A bench vise is tightened with a sliding T-handle, and a knob on each end keeps the handle in the screw's head.

- The handle is a 19 mm round bar. Each end has an M12 thread, 26 mm deep.
- It slides in a 19.5 mm hole, which the knob must never pass.
- A rubber ring, 6 mm thick and 30 mm across, sits on the bar directly behind the knob and must be kept from working off.
- One knob has to go on after the bar is through the hole.
- The hand pulls on the knob with 300 N. The bar bends at about 740 N; the knob must outlast it.
- It should feel smooth and resist rust. 4,000 a year.

A turned knob with its own stud needs no separate screw, and both ends can be alike. I use free-cutting steel 11SMnPb30, chrome plated for the hand and against rust.

The head is a 24 mm ball, 14 mm long, cut to a 17 mm flat at the outer end. Its inner shoulder is 21.3 mm across: wider than the 19.5 mm hole, and wide enough to hold the rubber ring on the 19 mm bar.

The M12 stud is 18 mm long, so it never bottoms in the 26 mm thread and the shoulder pulls up tight. A 3 mm relief of 9.4 mm diameter next to the shoulder lets the thread run out. This is the weakest section: 740 N at about 7 mm gives 5.2 N m, or 64 MPa, so the bar bends first. Thread locker keeps the knob from working loose.

CAD program (OpenSCAD, mm):

```openscad
// Handle knob. A ball with a flat end, on a threaded stud.

$fn = 96;

KNOB_D = 24;
KNOB_L = 14;
KNOB_FLAT_D = 17;
KNOB_THREAD = 12;
KNOB_STUD_L = 18;
KNOB_CENTRE = KNOB_L - sqrt(pow(KNOB_D, 2) - pow(KNOB_FLAT_D, 2)) / 2;
KNOB_SHOULDER_D = sqrt(pow(KNOB_D, 2) - 4 * pow(KNOB_CENTRE, 2));
KNOB_NECK_D = 9.4;  // thread relief
KNOB_NECK_L = 3;

stud = KNOB_THREAD / 2;
neck = KNOB_NECK_D / 2;

// Ball outline between the shoulder and the flat end
arc_steps = 32;
shoulder_angle = -asin(2 * KNOB_CENTRE / KNOB_D);
flat_angle = acos(KNOB_FLAT_D / KNOB_D);

ball_arc = [
    for (i = [1 : arc_steps - 1])
        let (a = shoulder_angle + (flat_angle - shoulder_angle) * i / arc_steps)
        [KNOB_D / 2 * cos(a), KNOB_CENTRE + KNOB_D / 2 * sin(a)]
];

module knob() {
    rotate_extrude()
        polygon(concat(
            [
                [0, KNOB_L],
                [0, -KNOB_STUD_L],
                [neck, -KNOB_STUD_L],
                [stud, stud - neck - KNOB_STUD_L],
                [stud, -KNOB_NECK_L],
                [neck, -KNOB_NECK_L],
                [neck, 0],
                [KNOB_SHOULDER_D / 2, 0]
            ],
            ball_arc,
            [[KNOB_FLAT_D / 2, KNOB_L]]
        ));
}

knob();
```
